- Holds two 33 kg battery blocks down on their drawer in a tracked carrier that pitches over sills and ramps.
- Datum: the middle of the gap between the blocks, at the height of their flat lids.
- The blocks stand side by side with a 12 mm gap. Two M6 threaded rods rise through it, 80 mm each side of the datum, and end 12 mm above the lids.
- Load: a jolt of 2 g upward on both blocks, 1.3 kN in all.
- Cables pass 22 mm above the lids, and beyond 138 mm along the gap. Terminals begin 141 mm across it.
- The plastic lids must not be cut or dented.
- It comes off whenever a battery is changed.
- One a machine, 150 a year.

A bar over the gap can hold both blocks at once. Mine is 200 mm long and 60 mm wide, so it laps 24 mm on to each lid.

Pressed evenly along its length and held by the rods, it sees 19.4 N m at its middle. A flat strip of 2.66 mm steel would reach 274 MPa there and yield, since S235 is good for 235. Folding up both edges to 15 mm brings that down to about 64 MPa without thicker sheet.

The edges point upward for two more reasons. The smooth back lies on the plastic, and the nuts and rod ends stay below the edges, away from the cables 22 mm up. It is laser-cut with two 6.6 mm holes, then folded twice; that needs no tooling.

Edges of 20 mm would be stiffer, but they would stand only 2 mm under the cables, which can sag on to them in a jolt and chafe through on bare steel. At 15 mm they still cover the rod ends, and leave room for a push-on rubber trim along the whole of each edge. The trim is 10 mm high: 8 mm grips the straight part of the edge above the bend, and 2 mm lies over it. Its top is then 17 mm above the lids, 5 mm under the cables, and a cable that sags further lands on rubber.

The model, in build123d:

```python
"""Battery clamp."""

from build123d import *

Z = Vector(0, 0, 1)
SIDES = (1, -1)  # right, left
BASE = (Align.CENTER, Align.CENTER, Align.MIN)
CLEAR = {3: 3.4, 4: 4.5, 5: 5.5, 6: 6.6, 8: 9, 10: 11, 12: 13.5, 16: 17, 20: 21}
END_R = 3.2
TIE_X, CLAMP_L, CLAMP_W, CLAMP_H, CLAMP_T = 80, 200, 60, 15, 2.66  # each edge takes a rubber trim, 2 over it, under cables at 22


def outline(points, radii=(), plane=Plane.XY):
    """A polygon; radii gives the fillet of each corner in turn."""
    with BuildSketch() as sketch:
        with BuildLine():
            Polyline(*points, close=True)
        make_face()
        for point, radius in zip(points, radii):
            if radius:
                fillet(sketch.vertices().sort_by_distance((*point, 0))[0], radius)
    face = sketch.face()
    return plane * (face if face.normal_at().Z > 0 else -face)


def beside(points, t):
    """The polyline that runs t to the left of the given one."""
    ways = [(Vector(b) - Vector(a)).normalized() for a, b in zip(points, points[1:])]
    normals = [Z.cross(way) for way in ways]
    pairs = zip(normals[:1] + normals, normals + normals[-1:])
    return [tuple(Vector(p) + (m + n) * (t / (1 + m.dot(n))))[:2] for p, (m, n) in zip(points, pairs)]


def folded(points, t, r, plane):
    """The section of sheet whose outside follows the points, turning left at each bend."""
    bends = len(points) - 2
    return outline([*points, *beside(points, t)[::-1]], [0, *[r + t] * bends, 0, 0, *[r] * bends], plane)


def channel(width, depth, t, r, plane, way=1):
    """A U whose back lies on the plane's x axis; way -1 turns its legs down."""
    return folded([(-way * width / 2, way * depth), (-way * width / 2, 0), (way * width / 2, 0), (way * width / 2, way * depth)], t, r, plane)


def rounds(points, d, z0, z1, plane=Plane.XY, mode=Mode.ADD):
    """Cylinders along the plane's normal, from z0 to z1."""
    with Locations(*[plane.location * Pos(x, y, min(z0, z1)) for x, y in points]):
        Cylinder(d / 2, abs(z1 - z0), align=BASE, mode=mode)


def holes(points, d, z0, z1, plane=Plane.XY):
    rounds(points, d, z0, z1, plane, Mode.SUBTRACT)


ACROSS = Plane.YZ  # x across the gap, y up, normal along the gap
TIES = [(s * TIE_X, 0) for s in SIDES]

with BuildPart() as part:
    extrude(channel(CLAMP_W, CLAMP_H, CLAMP_T, END_R, ACROSS), CLAMP_L / 2, both=True)
    holes(TIES, CLEAR[6], 0, CLAMP_T)

result = part.part
```
